- Job: holds the top of one shock absorber on the frame rail of a 1/10 radio-controlled crawler.
- Datum: the rail's flat outer face, at the point level with the shock's top eye; x runs toward the middle of the truck.
- Rail: two M3 screw points at x = -19 and +19, 36 mm below the eye.
- Shock: its eye turns on a ball 7.5 mm wide, held by an M3 screw, with its middle 13 mm out from the rail face at x = 0. Owners want a second position 8 mm further in.
- Cross brace: lies behind the rail-face plane and takes an M3 screw from outside at x = 16, level with the eye.
- Load: 190 N up the shock when the truck lands on one wheel.
- Mud, water and stones.
- 12,000 a year of this hand.

The load acts 13 mm outside the rail, so the shock's screw matters most. Bosses rise 9.25 mm from the rail face to meet the ball, and the screw overhangs only 3.75 mm: 190 x 3.75 = 710 N mm, about 520 MPa in its 2.4 mm core. From a bare 3 mm plate it would overhang 10 mm and see some 1,400 MPa.

I mould the tower in PA6-GF30, which does not rust and takes thread-forming screws. Everything draws across the plate, so a plain two-half mould is enough. The plate is 3 mm thick, with a rim 2 mm high along its sides and top. Three pockets in the back leave a 1.4 mm skin and save material. Two bosses have 2.6 mm pilot holes for the two shock positions; the third has a 3.5 mm clearance hole for the brace's screw. The rail screws' heads sit in shallow 6.1 mm seats.

The model, in build123d:

```python
"""Shock tower. Origin 163 mm below the shock's top eye, in the plane of the rail's outer face, which is at y = 0; z runs up, so the brief's datum is at z = 163; +x points to the middle of the chassis."""

import math
from build123d import *

DRAFT, FINE_DRAFT = 1, 0.6
PILOT = {1.6: 1.35, 2: 1.7, 2.5: 2.1, 3: 2.55}  # holes for thread-forming screws
CLEAR = {1.6: 1.9, 2: 2.4, 2.5: 2.9, 3: 3.4}
RAIL_Y = 39
RAIL_HIGH_Z = 127
TOWER_BOLT = 19
TOWER_T = 3
TOWER_SEAT = 2.4
TOWER_TOP_Z = 163
TOWER_HOLES = (0, 8, 16)
BALL_W = 7.5
SHOCK_Y = 52
AXES = {"X": Vector(1, 0, 0), "Y": Vector(0, 1, 0), "Z": Vector(0, 0, 1)}
PLANES = {"X": Plane.YZ, "Y": Plane.XZ, "Z": Plane.XY}  # sketches read (y, z), (x, z) and (x, y)


def poly(*points):
    """A closed outline; a third number rounds that corner."""
    corners, spots = [], [Vector(*p[:2]) for p in points]
    for k, (p, here) in enumerate(zip(points, spots)):
        back, ahead = (spots[k - 1] - here).normalized(), (spots[(k + 1) % len(spots)] - here).normalized()
        if len(p) < 3 or not p[2]:
            corners.append([here])
            continue
        half = math.radians(back.get_angle(ahead)) / 2
        run, inward = p[2] / math.tan(half), (back + ahead).normalized()
        corners.append([here + back * run, here + inward * (p[2] / math.sin(half) - p[2]), here + ahead * run])
    edges = []
    for corner, following in zip(corners, corners[1:] + corners[:1]):
        if len(corner) == 3:
            edges.append(Edge.make_three_point_arc(*corner))
        if (following[0] - corner[-1]).length > 1e-6:
            edges.append(Edge.make_line(corner[-1], following[0]))
    face = Face(Wire(edges))
    return face if face.normal_at().Z > 0 else -face


def disc(d, at=(0, 0)):
    return Face(Wire.make_circle(d / 2, Plane((*at, 0))))


def beside(path, gap):
    """The open path moved to its right-hand side by gap, with its corner radii following."""
    spots, moved = [Vector(*p[:2]) for p in path], []
    ways = [(b - a).normalized() for a, b in zip(spots, spots[1:])]
    for k, p in enumerate(path):
        before, after = ways[max(k - 1, 0)], ways[min(k, len(ways) - 1)]
        spot = spots[k] + (before + after).cross(AXES["Z"]) * (gap / (1 + before.dot(after)))
        moved.append((spot.X, spot.Y, max(p[2] + gap * math.copysign(1, before.cross(after).Z), 0.5) if len(p) > 2 else 0))
    return moved


def strip(path, width):
    return poly(*beside(path, width / 2), *beside(path, -width / 2)[::-1])


def lay(axis, sketch, at):
    return sketch.moved(Location(AXES[axis] * at) * PLANES[axis].location)


def prism(axis, sketch, start, end, draft=0):
    """The sketch extruded along an axis from start to end, narrowing by the draft as it goes."""
    way, solids = AXES[axis] * math.copysign(1, end - start), []
    for face in lay(axis, sketch, start).faces():
        solid = Solid.extrude(face, AXES[axis] * (end - start))
        if draft:
            sides = [f for f in solid.faces() if abs(f.normal_at().dot(way)) < 1e-6]
            solid = solid.draft(sides, Plane(AXES[axis] * start, z_dir=way), draft)
        solids.append(solid)
    return solids[0] if len(solids) == 1 else Compound(solids)


def each(sketches):
    return sketches if isinstance(sketches, list) else [sketches]


def pad(axis, sketches, start, end, draft=0):
    add([prism(axis, sketch, start, end, draft) for sketch in each(sketches)])


def pocket(axis, sketches, start, end, draft=0):
    cut([prism(axis, sketch, start, end, draft) for sketch in each(sketches)])


def cut(solids):
    add(solids, mode=Mode.SUBTRACT)


def bosses(axis, d, places, start, end, draft=DRAFT):
    pad(axis, [disc(d, at) for at in each(places)], start, end, draft)


def holes(axis, d, places, start, end, draft=0):
    pocket(axis, [disc(d, at) for at in each(places)], start, end, draft)


low, top, boss = RAIL_HIGH_Z, TOWER_TOP_Z, SHOCK_Y - BALL_W / 2 - RAIL_Y
rim = [(-TOWER_BOLT - 4.5, low - 4.5, 4), (-TOWER_BOLT - 4.5, low + 4, 6), (-5, top + 5, 4), (TOWER_HOLES[-1] + 5.5, top + 5, 4), (TOWER_BOLT + 4.5, low - 4.5, 4),
       (13, low - 4.5, 2), (8, low + 5, 3), (-8, low + 5, 3), (-13, low - 4.5, 2)]
with BuildPart() as tower:
    pad("Y", poly(*rim), 0, TOWER_T)
    pad("Y", strip([(-TOWER_BOLT - 0.6, low + 7), (-4.4, top + 3.4, 2.5), (TOWER_HOLES[-1] + 4.2, top + 3.4, 2.5), (TOWER_BOLT + 2.6, low + 7)], 1.8), TOWER_T, TOWER_T + 2, DRAFT)
    pocket("Y", [poly((-13, low + 8, 1), (-1, low + 8, 1), (-4, top - 13, 1)), poly((2.5, low + 10, 1), (15, top - 9, 1), (-0.5, top - 9, 1)), poly((5, low + 8, 1), (18, low + 8, 1), (17, top - 12, 1))], 0, TOWER_T - 1.4, DRAFT)
    bosses("Y", 6.6, [(s, top) for s in TOWER_HOLES], TOWER_T, boss)
    holes("Y", PILOT[3] + 0.05, [(s, top) for s in TOWER_HOLES[:-1]], boss, 0, FINE_DRAFT)
    holes("Y", CLEAR[3] + 0.1, [(TOWER_HOLES[-1], top), (-TOWER_BOLT, low), (TOWER_BOLT, low)], boss, 0, FINE_DRAFT)
    holes("Y", 6.1, [(-TOWER_BOLT, low), (TOWER_BOLT, low)], TOWER_T, TOWER_SEAT)

result = tower.part
```
